On each side of a welding robot's forearm a toothed belt runs in an open bay. One part, used on both sides, has to shut these bays. The datum is the seam face, with x along the forearm from the bay's middle.

- Seam face: a flat oblong with round ends, centres at x = ±148 mm, outer radius 46 mm, inner radius 37.2 mm.
- Twelve M4 threads: at x = 0, ±74 and ±148 mm, 41.5 mm either side of the middle line, and on that line at x = ±189.5 mm.
- Pulleys up to 32 mm across stand 14 mm above the seam, at x = 148 mm and at x = −9.4 or −84.5 mm.
- On one side a round bearing cap, 64 mm across, stands 4.1 mm above the seam at x = 148 mm, under the pulley.
- It rides far out on the arm, so it should be light.
- Spatter, grinding dust and the odd knock; people handle it during service.
- 3,000 a year.

At 3,000 a year a permanent die pays, and it gives a stiff, light shell that spatter won't burn through. I cast it in A356 with a 3 mm wall nearly everywhere, so that it freezes evenly. The roof is 18 mm high outside and 15 inside, 1 mm clear of the pulleys. Its sides have 3° of draft, and the outer edge has a 7 mm radius.

The threads lie only 4.5 mm inside the edge. Each screw therefore sits in a notch cast into the side, open at the top for the key, with its seat 5 mm above the seam. The wall goes round each notch, and the rim between them is hollow, because a solid rim would be heavy and would freeze last. Inside, the walls of the nearest notches pass the bearing cap by 1.7 mm.

Only the faces that matter are cut: the rim, to seal flat on the seam, and the twelve seats with their 4.5 mm holes. A 0.4 mm chamfer takes the sharpness off the milled edge. The shape is symmetrical, so it fits either side.

The model, in FreeCAD:

```python
"""Forearm cover."""

import math

import FreeCAD as App
import Part
from FreeCAD import Vector

O, Z = Vector(0, 0, 0), Vector(0, 0, 1)
DIE_DRAFT = 3
BLEND = 4
STOCK = 3
EDGE_BREAK = 0.4
CLEARANCE = {4: 4.5}  # ISO 273 medium


def grid(xs, ys):
    return [(x, y) for x in xs for y in ys]


def stadium(x0, x1, r, z0, z1, draft=0):
    """A solid with round ends about x0 and x1, of radius r at z0, that narrows towards z1 (widens, with a negative draft)."""
    r1 = r - (z1 - z0) * math.tan(math.radians(draft))
    corners = [Vector(0, 0, z0), Vector(0, -r, z0), Vector(0, -r1, z1), Vector(0, 0, z1)]
    section = Part.Face(Part.makePolygon(corners + corners[:1]))
    end = section.revolve(O, Z, 180)
    flank = section.extrude(Vector(x1 - x0, 0, 0))
    low, high = Vector(x0, 0, 0), Vector(x1, 0, 0)
    return end.translated(high).multiFuse([
        flank.translated(low),
        end.rotated(O, Z, 180).translated(low),
        flank.rotated(O, Z, 180).translated(high),
    ]).removeSplitter()


def top_edges(shape):
    return max(shape.Faces, key=lambda f: f.CenterOfMass.z).Edges


FOREARM = 640
COVER_X = 344
FORE_R = 46
COVER_H, COVER_WALL, COVER_EDGE, COVER_SCREW_R, NOTCH_W, NOTCH_Z = 18, 3, 7, 41.5, 9, 5
COVER_ROOM_R, NOTCH_STOCK, NOTCH_DRAFT, NOTCH_EDGE = FORE_R - COVER_WALL, 1, 2, 0.8  # the rim is cored out between the screws, whose notches are cast
COVER_HALF = (FOREARM - COVER_X) / 2
COVER_SPOTS = grid([COVER_HALF * k / 2 for k in range(-2, 3)], (-COVER_SCREW_R, COVER_SCREW_R)) + grid((-COVER_HALF - COVER_SCREW_R, COVER_HALF + COVER_SCREW_R), [0])


def at_notches(shape):
    """Copies of the shape at the seats of the heads; x looks outward."""
    return [
        shape.rotated(O, Z, math.degrees(math.atan2(y, 0 if y else x))).translated(Vector(x, y, 0))
        for x, y in COVER_SPOTS
    ]


def forearm_cover_skin():
    skin = stadium(-COVER_HALF, COVER_HALF, FORE_R + 0.2, -2, COVER_H, DIE_DRAFT)
    skin = skin.makeFillet(COVER_EDGE, top_edges(skin))
    notch_foot = NOTCH_Z + NOTCH_STOCK
    notch = stadium(0, NOTCH_W, NOTCH_W / 2 - 0.05, notch_foot, notch_foot + COVER_H, -NOTCH_DRAFT)
    skin = skin.cut(at_notches(notch))
    # the short edges are the rims of the notches; the upright lines in their walls are longer
    rims = [e for e in skin.Edges if e.CenterOfMass.z > NOTCH_Z + 2 * NOTCH_STOCK and e.Length < 10]
    return skin.makeFillet(NOTCH_EDGE, rims)


def forearm_cover_casting():
    roof = COVER_H - COVER_WALL
    room = stadium(-COVER_HALF, COVER_HALF, COVER_ROOM_R, -2, roof, DIE_DRAFT)
    boss = stadium(0, NOTCH_W, NOTCH_W / 2 + COVER_WALL, -2, roof, -DIE_DRAFT)  # the wall goes round each notch
    room = room.cut(at_notches(boss))
    # the full-height corners between the bosses and the straight walls
    corners = [e for e in room.Edges if e.BoundBox.ZLength > roof and abs(e.CenterOfMass.y) > COVER_SCREW_R + 0.5]
    room = room.makeFillet(BLEND + 1, corners)
    room = room.makeFillet(COVER_WALL + 0.5, top_edges(room))
    return forearm_cover_skin().cut(room)


# The milled rim face, and the chamfer round it
facing = Part.makeBox(2 * COVER_HALF + 100, 100, 3, Vector(-COVER_HALF - 50, -50, -3))
edge_r = FORE_R + 0.1
edge_break = stadium(-COVER_HALF, COVER_HALF, edge_r + 2 * EDGE_BREAK, -EDGE_BREAK, 2 * EDGE_BREAK).cut(
    stadium(-COVER_HALF, COVER_HALF, edge_r - 2 * EDGE_BREAK, -EDGE_BREAK, 2 * EDGE_BREAK, -45)
)

# Screw holes, and the milled seats of their heads
holes = [Part.makeCylinder(CLEARANCE[4] / 2, 6, Vector(x, y, 0)) for x, y in COVER_SPOTS]
pockets = at_notches(stadium(0, 6, NOTCH_W / 2, NOTCH_Z, NOTCH_Z + STOCK + 1))

cover = forearm_cover_casting()
cover = cover.cut(facing)
cover = cover.cut(edge_break)
cover = cover.cut(pockets)
cover = cover.cut(holes)

result = cover
Part.show(result)
```
